A panel closes the back of a small quadcopter's body and lets the user press the power switch beneath it. Datum, in mm: aircraft centre, y forward, z up from the ground.

- It lies flush in a recess 1 mm deep, with corners at (±12.8, -51.4), (±25, -38.5), (±26, 0), (±16.2, 29.2). The middle two pairs lie beyond the body's sides, so the recess is open at each side from about y -43 to 8. The panel ends flush with the body there, at x ±20.9 where y is -38.5 and ±22.7 where y is 0.
- The back has a flat about 30 wide, highest at z 37.8 between y -24 and 0, with sides that fall about 1 in 3.
- Two cups in the body, 3.3 in bore with seats at z 31.1, stand at (0, 24) and (0, -46). A 1.4 x 5 mm screw comes up through each, its head 0.9 under the seat.
- The switch's plunger tops out at z 28.3 at (0, -11.5) and moves 0.2.
- A knock of 21 N may land at (0, 8).
- It is handled daily, in dry conditions.
- Quantity: 200,000 a year.

A separate button would need a guide, a retainer and another mould. I make it part of the panel instead, as a tongue that bends. That asks for a plastic with some give, and ABS moulded at the 1 mm that the recess allows does it.

The button is a 10.2 mm disc on a neck 4.2 mm wide, rooted at y -19.2. The slot round it is 0.6 mm, wide enough for steel in the mould. A 2 mm pin under the disc reaches down to 0.25 mm above the plunger, so the panel doesn't hold the switch pressed. Full travel at the pin is 0.25 + 0.2 = 0.45 mm. A raised power symbol marks the disc.

Two 3 mm bosses drop into the body's cups and locate the panel. The screws enter them by 4.1 mm from inside, so none show. The edge stands 0.25 mm clear of the recess's walls at the front and rear; along the open sides it is flush with the body.

The part in build123d (millimetres):

```python
"""Top panel."""

import math
from functools import cache
from build123d import *

CUT, KEEP = Mode.SUBTRACT, Mode.INTERSECT
WALL = 0.9
DRAFT = 1.0
FINE_DRAFT = 0.8
SMALL_PILOT = 1.1
SMALL_BOSS = 3.0
SEAM_Z = 19
DECK_Z = 30
TAIL = [(0, -68.9, 60), (12.2, -68, 1.5)]
CANOPY = [(13.2, -65, 0), (13.6, -56.5, 6), (20.7, -48.5, 6)]
HOOD = [(23.3, 7.5, 0), (28.1, 14.3, 0), (28, 35, 100), (27.1, 54.3, 0)]
NOSE = [(21.3, 63.3, 30), (14.2, 69.8, 4), (0, 70.4, 100)]
CROWN = [(-72, 35.6, 12.1, 0.33), (-48, 36.9, 13.2, 0.33), (-24, 37.8, 14.8, 0.34), (0, 37.8, 15.8, 0.33),
         (24, 36.8, 16.3, 0.29), (48, 35.1, 16, 0.21), (72, 33.1, 14.2, 0.16)]
PANEL = [(12.8, -51.4, 3), (25, -38.5, 0), (26, 0, 0), (16.2, 29.2, 3.5)]
PANEL_SCREWS, PANEL_SEAT_Z, PANEL_THICK = [(0, 24), (0, -46)], 31.1, 1
BUTTON_Y, BUTTON_D, BUTTON_NECK, BUTTON_ROOT_Y, BUTTON_TOP = -11.5, 10.2, 4.2, -19.2, 38
BUTTON_SLOT = 0.6  # wide enough for the mould's steel
BOARD = (28, 48, 0.8)
BOARD_Z = 25
BOARD_TOP = BOARD_Z + BOARD[2]
SWITCH_HEIGHT = 2.5
SWITCH_GAP = 0.25


def lean(height, draft=DRAFT):
    return abs(height) * math.tan(math.radians(draft))


def both_sides(half):
    """A whole plan from its right half."""
    return half + [(-x, y, r) for x, y, r in half[::-1] if x]


def plan(corners, z=0, inset=0):
    """A face at height z from corners (x, y, radius), drawn in by inset."""
    points = [Vector(x, y, z) for x, y, _ in corners]
    sense = math.copysign(1, sum(a.cross(b).Z for a, b in zip(points, points[1:] + points[:1])))
    ends, edges = [], []
    for k, point in enumerate(points):
        a, b = (point - points[k - 1]).normalized(), (points[(k + 1) % len(points)] - point).normalized()
        turn, inward = math.atan2(a.cross(b).Z, a.dot(b)) * sense, Vector(0, 0, sense).cross(a + b).normalized()
        point += inward * (inset / math.cos(turn / 2))
        radius = corners[k][2] and max(corners[k][2] - math.copysign(1, turn) * inset, 0.2)
        run, rise = radius * abs(math.tan(turn / 2)), math.copysign(radius * (1 / math.cos(turn / 2) - 1), turn)
        ends.append((point - a * run, point + inward * rise, point + b * run))
    for (start, middle, end), following in zip(ends, ends[1:] + ends[:1]):
        if (end - start).length > 1e-6:
            edges.append(Edge.make_three_point_arc(start, middle, end))
        edges.append(Edge.make_line(end, following[0]))
    return Face(Wire(edges))


def drafted(corners, z0, z1, inset=0, draft=DRAFT):
    """A plan carried from z0 to z1, narrowing by its draft on the way."""
    with BuildPart() as solid:
        if draft:
            loft([plan(corners, z0, inset), plan(corners, z1, inset + lean(z1 - z0, draft))], ruled=True)
        else:
            extrude(plan(corners, z0, inset), abs(z1 - z0), dir=(0, 0, z1 - z0))
    return solid.part


def slab(corners, z0, z1, inset=0):
    return drafted(corners, z0, z1, inset, 0)


def turned(profile):
    """A body of revolution about z from (diameter, z) points."""
    with BuildPart() as solid:
        with BuildSketch(Plane.XZ):
            Polygon(*[(d / 2, z) for d, z in profile], align=None)
        revolve(axis=Axis.Z)
    return solid.part


def pin(d, z0, z1, draft=0):
    """A boss or bore of diameter d at its tip z0, widening by its draft to its root z1."""
    return turned([(0, z0), (d, z0), (d + 2 * lean(z1 - z0, draft), z1), (0, z1)])


def pilot(d, mouth, bottom, draft=0):
    """A hole with a lead-in at its mouth; with draft, d is its diameter half way down."""
    way, taper = math.copysign(0.3, bottom - mouth), lean(bottom - mouth, draft)
    return turned([(0, mouth), (d + taper + 0.4, mouth), (d + taper, mouth + way), (d - taper, bottom), (0, bottom)])


def between(table, x):
    """The value at x in a table of (x, value, ...) rows."""
    a, b = next(((a, b) for a, b in zip(table, table[1:]) if x <= b[0]), table[-2:])
    return a[1] + (b[1] - a[1]) * (x - a[0]) / (b[0] - a[0])


BACK_PLAN = both_sides(TAIL + CANOPY + HOOD + NOSE)
PANEL_PLAN = both_sides(PANEL)


@cache
def crown(depth):
    """All that lies under the faceted back, lowered by depth."""
    with BuildPart() as solid:
        for y, z, half, slope in CROWN:
            with BuildSketch(Plane.XZ.offset(-y)):
                Polygon(*[p[:2] for p in both_sides([(34, 10, 0), (34, z - depth - slope * (34 - half), 0), (half, z - depth, 0)])], align=None)
        loft()
    return solid.part


SWITCH_TOP = BOARD_TOP + SWITCH_HEIGHT


@cache
def make_top_panel():
    with BuildPart() as panel:
        add(drafted(BACK_PLAN, SEAM_Z, 40))
        add(slab(PANEL_PLAN, DECK_Z, 42, 0.25), mode=KEEP)
        add(crown(0), mode=KEEP)
        add(crown(PANEL_THICK), mode=CUT)
        # The power button is a tongue of the panel, with a pin down to the switch
        with BuildSketch(Plane.XY.offset(34)):
            for grow, mode in ((2 * BUTTON_SLOT, Mode.ADD), (0, CUT)):
                with Locations((0, BUTTON_Y)):
                    Circle((BUTTON_D + grow) / 2, mode=mode)
                    Rectangle(BUTTON_NECK + grow, BUTTON_Y - BUTTON_ROOT_Y, align=(Align.CENTER, Align.MAX), mode=mode)
        extrude(amount=6, mode=CUT)
        with BuildSketch(Plane.XY.offset(BUTTON_TOP - 0.5)):
            with Locations((0, BUTTON_Y)):
                Circle(3.5)
                Circle(2.8, mode=CUT)
            with Locations((0, BUTTON_Y + 2.2)):
                Rectangle(3, 4, mode=CUT)
                Rectangle(0.7, 3.4)
        extrude(amount=0.8)
        with Locations((0, BUTTON_Y)):
            add(pin(2, SWITCH_TOP + SWITCH_GAP, BUTTON_TOP - 0.6, DRAFT))
        # Bosses for its screws
        for x, y in PANEL_SCREWS:
            with Locations((x, y)):
                add(pin(SMALL_BOSS, PANEL_SEAT_Z, between(CROWN, y) - 0.5, FINE_DRAFT))
                add(pilot(SMALL_PILOT, PANEL_SEAT_Z, between(CROWN, y) - WALL, FINE_DRAFT), mode=CUT)
    return panel.part


result = make_top_panel()
```
